Six conductors in each solar module, 3,000,000 a year, each carry up to 13.3 A from a bus behind the glass to a junction-box terminal, at -40 to +85 °C. Measured down from the bus's centreline and back from the cells' middle plane, the conductor is soldered to the 6 mm wide bus, whose rear face is at 0.125 mm, and runs down a 15 mm wide insulating strip that starts 5 mm down with its rear face at 0.34 mm, all inside a film that ends at 0.70 mm. It leaves through a 12 mm round opening centred 44 mm down and is soldered to the rear face of a flat terminal, 7.15 mm back, which starts 48 mm down and is clear of rivet heads to 54.2 mm; box and terminal are lowered over the conductor before that joint is made.

Only 0.36 mm of film lies behind the insulating strip, so the conductor must be flat. I use solder-coated copper ribbon, 8 x 0.2 mm, cut from the spool and bent. It leaves 0.16 mm of film behind it; a round wire of the same 1.6 mm² would be 1.4 mm thick. The loss is small: 62 mm of ribbon has about 0.67 mΩ, and 13.3² × 0.00067 = 0.12 W.

The 8 mm width leaves 3.5 mm of insulating strip on each side and passes the 12 mm opening. The ribbon laps the bus over its full 6 mm, then steps back 0.2 mm to reach the strip.

At 44 mm it turns straight back, so the box can pass over it. Its end is then folded down and laps the terminal by 5 mm, stopping 1.2 mm short of the rivet head. The bends have a 0.4 mm inside radius, twice the thickness.

The part in FreeCAD (millimetres):

```python
"""Lead-out."""

import math
import FreeCAD as App
import Part
from FreeCAD import Vector

LIP_T = 3.2
MOUTH = 5.6
GLASS_T, FRONT_T, REAR_T, BACK_T = 3.2, 0.45, 0.7, 0.35  # the films as laminated, from the cells' middle plane
LAMINATE_T = GLASS_T + FRONT_T + REAR_T + BACK_T
GLASS_Z = LIP_T + (MOUTH - LAMINATE_T) / 2
CELL_Z = GLASS_Z + GLASS_T + FRONT_T
BACK_Z = GLASS_Z + LAMINATE_T
CELL_T = 0.18
RIBBON_W = 6
RIBBON_T = 0.25
RIBBON_R = 0.5
LEAD_OUT_W = 8
LEAD_OUT_T = 0.2
STRIP_Y = -5
STRIP_T = 0.25
BOX_Y = -69
BED_T = 0.8
BOX_Z = BACK_Z + BED_T
RISER_Y = 25
TOE = 9
SEAT_Z = 4.5
TERMINAL_T = 0.8
TERMINAL_Z = SEAT_Z + TERMINAL_T


def lead_out_path(folded=True):
    """From the centre bus along its strip, under the rear film; up through the box's floor, and over the terminal's edge."""
    foot, seat, run, riser = RIBBON_W / 2, (RIBBON_T + LEAD_OUT_T) / 2, CELL_T / 2 + STRIP_T + LEAD_OUT_T / 2, BOX_Y + RISER_Y
    top = BOX_Z - CELL_Z + TERMINAL_Z + LEAD_OUT_T / 2
    end = [(riser, top), (riser - TOE, top)] if folded else [(riser, top + TOE - (2 - math.pi / 2) * RIBBON_R)]
    return [(foot, seat), (-foot - RIBBON_R, seat), (STRIP_Y, run), (riser, run), *end]


def strip_side(points, radius, offset):
    """One side of the strip's profile: the path with its corners rounded, moved sideways by offset."""
    across = Vector(1, 0, 0)
    edges = []
    start = points[0] + across.cross((points[1] - points[0]).normalize()) * offset
    for before, corner, after in zip(points, points[1:], points[2:]):
        u = (corner - before).normalize()
        v = (after - corner).normalize()
        half = u.getAngle(v) / 2
        setback = radius * math.tan(half)
        inward = (v - u).normalize()
        centre = corner + inward * (radius / math.cos(half))
        bend_start = corner - u * setback + across.cross(u) * offset
        bend_end = corner + v * setback + across.cross(v) * offset
        bend_mid = centre - inward * (bend_start - centre).Length
        edges.append(Part.LineSegment(start, bend_start).toShape())
        edges.append(Part.Arc(bend_start, bend_mid, bend_end).toShape())
        start = bend_end
    end = points[-1] + across.cross((points[-1] - points[-2]).normalize()) * offset
    edges.append(Part.LineSegment(start, end).toShape())
    return edges


folded = True
width = LEAD_OUT_W
thickness = LEAD_OUT_T
radius = RIBBON_R
points = [Vector(-width / 2, y, z) for y, z in lead_out_path(folded)]

# out along one side of the path and back along the other
side_out = strip_side(points, radius, thickness / 2)
side_back = strip_side(points[::-1], radius, thickness / 2)
far_end = Part.makeLine(side_out[-1].Vertexes[-1].Point, side_back[0].Vertexes[0].Point)
near_end = Part.makeLine(side_back[-1].Vertexes[-1].Point, side_out[0].Vertexes[0].Point)
profile = Part.Wire(side_out + [far_end] + side_back + [near_end])
strip = Part.Face(profile).extrude(Vector(width, 0, 0))

result = strip
Part.show(result)
```
